This part holds a camera and its ring lamp in line with a card of glowing wells. Use the optical axis and the manifold's rear face as datum.

The manifold has a 22 mm sight hole and M3 threads at (13, 13) and (−13, −13). The camera is 34 mm square, with a lens 12.5 mm across and 12 long; the lens's front must stand 25.6 mm behind the manifold. A lamp board 1.6 mm thick lies between camera and block. Both have M3 clearance holes at (13, −13) and (−13, 13).

In front of the board, in this order, come 3.5 mm of room for LEDs, a ring lens 27 mm across and 1.5 thick, and a ring filter 25 mm across and 2 thick. The lens has domes 1.2 mm high toward the filter, and a 2.8 mm round key at (14.2, 0).

Stray light spoils the picture. One per instrument, 1,000 a year.

The length follows from the camera: 25.6 + 12 − 1.6 = 36 mm. The section is 34 mm square, like the camera.

All the seats open toward the camera, so one milling set-up cuts them on one axis. The 22 mm bore runs through. Above it a 25.2 mm seat, 8.5 mm deep, takes the filter. A 27.2 mm seat, 5 mm deep, takes the lens and leaves the LEDs their 3.5 mm. The filter's upper face lies 1.5 mm below the lens's shoulder, clear of the 1.2 mm domes. A 3 mm pocket at the rim takes the key, so the domes meet their LEDs.

Two screws hold the block to the manifold. Their heads are sunk 12 mm, under the lamp board, and M3 × 30 screws then reach 6 mm into the manifold. Blind M3 threads on the other diagonal take camera and board together.

Aluminium 6061-T6 mills cleanly, and black anodising absorbs stray light.

CAD program (CadQuery, mm):

```python
"""Optics block."""

import cadquery as cq

CLEAR = {2.5: 2.9, 3: 3.4, 4: 4.5}
THREAD_PITCH, THREAD_L = {2.5: 0.45, 3: 0.5, 4: 0.7, 5: 0.8}, {3: 8.5, 4: 9.5}
SIGHT_D = 22
OPTICS = (34, 36)
OPTICS_SCREW = 13
FILTER_SEAT = (25.2, 8.5)
LENS_SEAT = (27.2, 5)
LENS_KEY = (14.2, 3)
OPTICS_SINK = 12


def tapped(body, points, d):
    """Blind tapped holes into a face: the thread, and the drilled end under it."""
    return (
        body.faces(">Z").workplane().pushPoints(points).hole(d, THREAD_L[d])
        .faces(">Z").workplane().pushPoints(points).hole(d - THREAD_PITCH[d], THREAD_L[d] + 2)
    )


def diagonal(way):
    return [(OPTICS_SCREW, way * OPTICS_SCREW), (-OPTICS_SCREW, -way * OPTICS_SCREW)]


side, length = OPTICS
block = cq.Workplane("XY").box(side, side, length, centered=(True, True, False))
for d, depth in ((SIGHT_D, length), FILTER_SEAT, LENS_SEAT):
    block = block.faces(">Z").workplane().hole(d, depth)
block = (
    block.faces(">Z").workplane()
    .pushPoints([(LENS_KEY[0], 0)])
    .hole(LENS_KEY[1], LENS_SEAT[1])
    .faces(">Z").workplane()
    .pushPoints(diagonal(1))
    .cboreHole(CLEAR[3], 6, OPTICS_SINK)
)
block = tapped(block, diagonal(-1), 3)

result = block
```
